Design the fixed axle for two rope sheaves that carry a robot's counterweight. It sits in the reamed 25 mm bore of a block 50.8 mm long, where a set screw grips it. Measured from the block's middle, a 6204 ball bearing (20 mm bore, 14 mm wide) lies on each side from 44 to 58 mm, and each must be held against moving either way along the axle. Each sheave's rope runs 52 mm from the middle and loads the bearing with 1.4 kN downward at the worst acceleration, or 2.8 kN if the other rope goes slack. The space is dry and closed, and 120 axles are needed a year.

The two diameters come from the neighbours: 25 mm in the block and 20 mm in the bearings. I turn the axle from C45 bar and use the step between them as the bearings' inner stop. The thick part is therefore 88 mm long, with 0.04 mm off its diameter so that it slides into the reamed bore.

On the outside, a standard 20 mm circlip holds each bearing. Its groove is 19 mm in diameter and 1.3 wide and starts 58 mm from the middle. At 126 mm overall, 3.7 mm of steel stays beyond each groove.

The axle doesn't turn, so its bending doesn't reverse. At the block's face the moment is at worst 2.8 kN x 26.6 mm = 74 N m, or 49 MPa in the 25 mm section. At the step it is about 29 MPa. Chamfers of 0.5 mm lead the bearings on. The finish is blackened, which is enough in a dry mast.

CAD program (build123d, mm):

```python
"""Sheave axle."""

from build123d import *

SLIP = 0.04  # comes off a spigot that goes into an H7 bore
ROPE_Y = 52
SHEAVE_WIDTH = 22
SHEAVE_LIP = 3
SHEAVE_BORE = 20
SHEAVE_BEARING_WIDTH = 14
AXLE = 25
AXLE_LENGTH = 126
AXLE_GROOVE = (19, 1.3)
AXLE_SHOULDER = ROPE_Y - SHEAVE_WIDTH / 2 + SHEAVE_LIP
CUT = Mode.SUBTRACT
SIDES = (1, -1)


def disc(d, z0, z1, mode=Mode.ADD, at=(0, 0)):
    with Locations((*at[:2], (z0 + z1) / 2)):
        Cylinder(d / 2, abs(z1 - z0), mode=mode)


def span(size, middle=0):
    return (middle - size / 2, middle + size / 2)


def rims(builder, *places, x=0):
    """The round edges at these (diameter, height) about the z axis, or about one at x."""
    rounds = builder.edges().filter_by(GeomType.CIRCLE)
    return [e for e in rounds for d, z in places if abs(e.radius - d / 2) < 1e-3 and (e.arc_center - Vector(x, 0, z)).length < 1e-3]


CLIP_GROOVE = AXLE_SHOULDER + SHEAVE_BEARING_WIDTH

with BuildPart() as axle:
    disc(SHEAVE_BORE, *span(AXLE_LENGTH))
    disc(AXLE - SLIP, *span(2 * AXLE_SHOULDER))
    chamfer(rims(axle, *[(d, side * z) for side in SIDES for d, z in ((SHEAVE_BORE, AXLE_LENGTH / 2), (AXLE - SLIP, AXLE_SHOULDER))]), 0.5)
    for side in SIDES:
        disc(AXLE, side * CLIP_GROOVE, side * (CLIP_GROOVE + AXLE_GROOVE[1]), CUT)
        disc(AXLE_GROOVE[0], side * CLIP_GROOVE, side * (CLIP_GROOVE + AXLE_GROOVE[1]))

result = axle.part
```
